A spring-applied disc brake hangs under a flange of a slewing arm. Its cylinder is open at the top; this part shuts it and carries the brake. The brake's axis is the datum.

- Brake body below: 90 mm outside, 76 mm bore, six M4 threads 12 mm deep on an 83 mm circle, the first at 30° from the line to the column
- Flange above: flat, with four 9 mm holes on a 56 mm square, whose sides are parallel to that line; M8 screws come 10 to 11.4 mm through it
- Surrounding pocket: 92 mm toward the column by 98 mm across, corner radius 25 mm
- Six springs press on the part inside the bore, within 32 mm of the axis
- Force parting it from the body: 2.6 kN
- Brake drag: 0.94 kN sideways, 60 mm below the part
- 60 a year

Two bolt patterns meet here, one for the brake's body and one for the flange, and the part must lie flat against both. A 12 mm aluminium plate does that, laser-cut and then drilled and tapped in a jig.

The outline is 90 × 96 mm with 24 mm corners, which keeps 1 mm from the pocket all round.

Six M4 screws hold the body. Their heads are countersunk in the upper face, so that nothing stands between plate and flange. They share 2.6 kN, about 440 N each.

Four M8 threads on the 56 mm square take the screws from above. The plate's 12 mm lets those screws use at least 10 mm of thread, 1.25 times their diameter, without coming out below. The threads lie 39.6 mm from the axis, outside the springs, and the flange backs the plate against the springs' push.

CAD program (CadQuery, mm):

```python
"""Brake plate, drawn upside down: z = 0 is its upper face, against the flange, and the brake's body lies against z = 12. The brake's axis is the z axis."""

import cadquery as cq

CLEAR = {4: 4.5, 5: 5.5, 6: 6.6, 8: 9, 10: 11, 12: 13.5, 16: 18}
BRAKE_D = 90
BRAKE_PLATE_W = 96
BRAKE_PLATE_T = 12
BRAKE_PLATE_R = 24
BRAKE_BOLTS = 56
BRAKE_PCD = 83


def body_screw_holes(plate):
    """For the screws that hold the brake's body; their heads sink into the face at z = 0, away from the body."""
    return (
        plate.faces("<Z")
        .workplane(origin=(0, 0, 0))
        .polarArray(BRAKE_PCD / 2, 30, 360, 6)
        .cskHole(CLEAR[4], 2 * 4.5, 90)
    )


def make_brake_plate():
    plate = (
        cq.Workplane("XY")
        .box(BRAKE_D, BRAKE_PLATE_W, BRAKE_PLATE_T, centered=(True, True, False))
        .edges("|Z")
        .fillet(BRAKE_PLATE_R)
    )
    return (
        body_screw_holes(plate)
        .faces("<Z")
        .workplane(origin=(0, 0, 0))
        .rarray(BRAKE_BOLTS, BRAKE_BOLTS, 2, 2)
        .hole(8)  # tapped
    )


result = make_brake_plate()
```
